This sheet closes the air-inlet end of an outdoor load bank's cabinet. Positions are (right, up) from its middle, seen from outside, in mm.
- Fill 1,297 x 1,070; 30 mm frame tubes lie behind the edges.
- Pass 2.5 m³/s at 5 m/s or less, in from a hood, 810 x 850 outside, centred at (140, 0). Its M6 screws are 421 to either side, at heights 0, ±240 and ±443.
- Control panel at (-472, 290): M5 screws at (±138, 0), (±138, ±201) and (0, ±201) from there. Its gasket is 252 x 382 inside.
- Door opening 280 x 420 at (-472, -235). Hinge nuts with 8 mm heads seat on the tube at -625.5, heights -360, -330, -140 and -110.
- Cable grommets and a gland, up to 43 across, in a row 248 long centred at (-458, -477.5). They sit in a plate, 292 x 55, centred at (-472, -475) and welded behind this sheet.
- Isolator at (-472, 25): 22 mm barrel, 3 mm key reaching 12.6 upward.
- 200 a year.

Everything on this end has to line up, so one flat 1.5 mm steel sheet carries all the openings, laser cut in one setting and powder coated with the cabinet.

The air opening is 770 x 816 mm. That gives 2.5 / 0.628 = 4.0 m/s and leaves 36 mm from its side edges to the hood's screw line. The hood and panel holes are 8.7 and 6.4 mm, for M6 and M5 clinch nuts, because 1.5 mm is too thin for a useful thread.

The panel opening is 250 x 380 mm, just inside the gasket, so the foam lies wholly on metal. At the door's hinges the holes are 9 mm: the 8 mm nut heads pass through and seat on the frame tube, which then carries the door instead of the skin.

The cable slot is 280 x 45 mm, so the 43 mm grommet rims fit inside it. A 10 mm strip remains between slot and door opening. The isolator's hole is 22.5 mm with a 3.2 mm keyway.

CAD program (build123d, mm):

```python
"""Inlet wall."""

from build123d import *

SKIN = 1.5
CLEARANCE = {3: 3.2, 4: 4.5, 5: 5.5, 6: 7, 8: 9, 10: 10.5, 12: 13.5, 16: 17, 22: 22.5}
CLINCH = {5: (8.7, 2, 6.4), 6: (11, 4, 8.7), 8: (12.7, 5.5, 10.5)}  # body across, body high, hole
RIVET_NUT_HEAD = (8, 0.5)
LENGTH, WIDTH, HEIGHT = 1200, 1300, 1070
CASTOR_HEIGHT, PAD = 157, 6
MID = CASTOR_HEIGHT + PAD + HEIGHT / 2
INSIDE_W = WIDTH - 2 * SKIN
DOOR_GAP = 3
ELEMENT_DOOR, ELEMENT_DOOR_X = (725, 1000), 197.5
GEAR_DOOR = (1040, 1000)
TERMINAL_DOOR, TERMINAL_DOOR_V = (280, 420), -235
BAY_Y = 472  # middle of control panel and terminal door
HINGE = 60
SMALL_HINGE = 50
HINGE_PITCH = 368
SMALL_HINGE_PITCH = 220
SLOT_H, SLOT_V = 45, -477.5
AIR_Y = -140
HOOD_SCREW_U, HOOD_SCREW_V = 421, (-443, -240, 0, 240, 443)
AIR_OPENING = (770, 816)
PANEL_R = 3
PANEL_V = 290
PANEL_OPENING = (250, 380)
PANEL_SCREWS = (276, 201)
ISOLATOR_V = 25
ISOLATOR_KEYWAY = (3.2, 12.9)


def wall(x, y, v, turn):
    """An upright face; turn 0 looks toward -y, 90 toward +x."""
    return Pos(x, y, MID + v) * Rot(0, 0, turn) * Rot(90, 0, 0)


def on(frames, *places):
    """Each place (a point or a location) on each frame."""
    return [frame * (place if isinstance(place, Location) else Pos(*place)) for frame in frames for place in places]


def within(frame, places):
    return [frame.inverse() * place for place in places]


def grid(across, up, columns=2, rows=2):
    return [((i - (columns - 1) / 2) * across, (j - (rows - 1) / 2) * up) for j in range(rows) for i in range(columns)]


def hinge_holes(size, side):
    return [(side * 0.3 * size, way * 0.3 * size) for way in (-1, 1)]


FRONT, BACK = wall(0, -WIDTH / 2, 0, 0), wall(0, WIDTH / 2, 0, 180)
INLET = wall(-LENGTH / 2, 0, 0, -90)
DOOR_SIZES = (ELEMENT_DOOR, GEAR_DOOR, TERMINAL_DOOR)
DOORS = [FRONT * Pos(ELEMENT_DOOR_X, 0), BACK, INLET * Pos(-BAY_Y, TERMINAL_DOOR_V)]
HINGE_LINES = [door * Pos((DOOR_GAP - w) / 2, 0) for door, (w, h) in zip(DOORS, DOOR_SIZES)]
HINGES = on(HINGE_LINES[:2], *grid(0, HINGE_PITCH, 1, 3))
SMALL_HINGES = on(HINGE_LINES[2:], *grid(0, SMALL_HINGE_PITCH, 1, 2))
HINGE_SETS = ((HINGES[:3], HINGE), (HINGES[3:], HINGE), (SMALL_HINGES, SMALL_HINGE))
JAMB_SCREWS = [on(hinges, *hinge_holes(size, -1)) for hinges, size in HINGE_SETS]
HOOD_HOLES = [(side * HOOD_SCREW_U, v) for side in (-1, 1) for v in HOOD_SCREW_V]
PANEL_SEAT = INLET * Pos(-BAY_Y, PANEL_V)
PANEL_HOLES = grid(*PANEL_SCREWS, 2, 3) + grid(0, 2 * PANEL_SCREWS[1], 1, 2)


def end_wall(air_u):
    with BuildPart() as piece:
        with BuildSketch():
            Rectangle(INSIDE_W, HEIGHT)
            with Locations((air_u, 0)):
                RectangleRounded(*AIR_OPENING, 3, mode=Mode.SUBTRACT)
        extrude(amount=-SKIN)
        with Locations(*on([Pos(air_u, 0)], *HOOD_HOLES)):
            Hole(CLINCH[6][2] / 2)
    return piece.part


with BuildPart() as piece:
    add(end_wall(-AIR_Y))
    with BuildSketch():
        with Locations((-BAY_Y, PANEL_V)):
            RectangleRounded(*PANEL_OPENING, PANEL_R)
        with Locations((-BAY_Y, TERMINAL_DOOR_V)):
            Rectangle(*TERMINAL_DOOR)
        with Locations((-BAY_Y, SLOT_V)):
            RectangleRounded(TERMINAL_DOOR[0], SLOT_H, 3)
        with Locations((-BAY_Y, ISOLATOR_V)):
            Circle(CLEARANCE[22] / 2)  # 22 mm hole with keyway
            Rectangle(*ISOLATOR_KEYWAY, align=(Align.CENTER, Align.MIN))
    extrude(amount=-SKIN, mode=Mode.SUBTRACT)
    with Locations(*within(INLET, JAMB_SCREWS[2])):
        Hole(CLEARANCE[RIVET_NUT_HEAD[0]] / 2)
    with Locations(*within(INLET, on([PANEL_SEAT], *PANEL_HOLES))):
        Hole(CLINCH[5][2] / 2)

result = piece.part
```
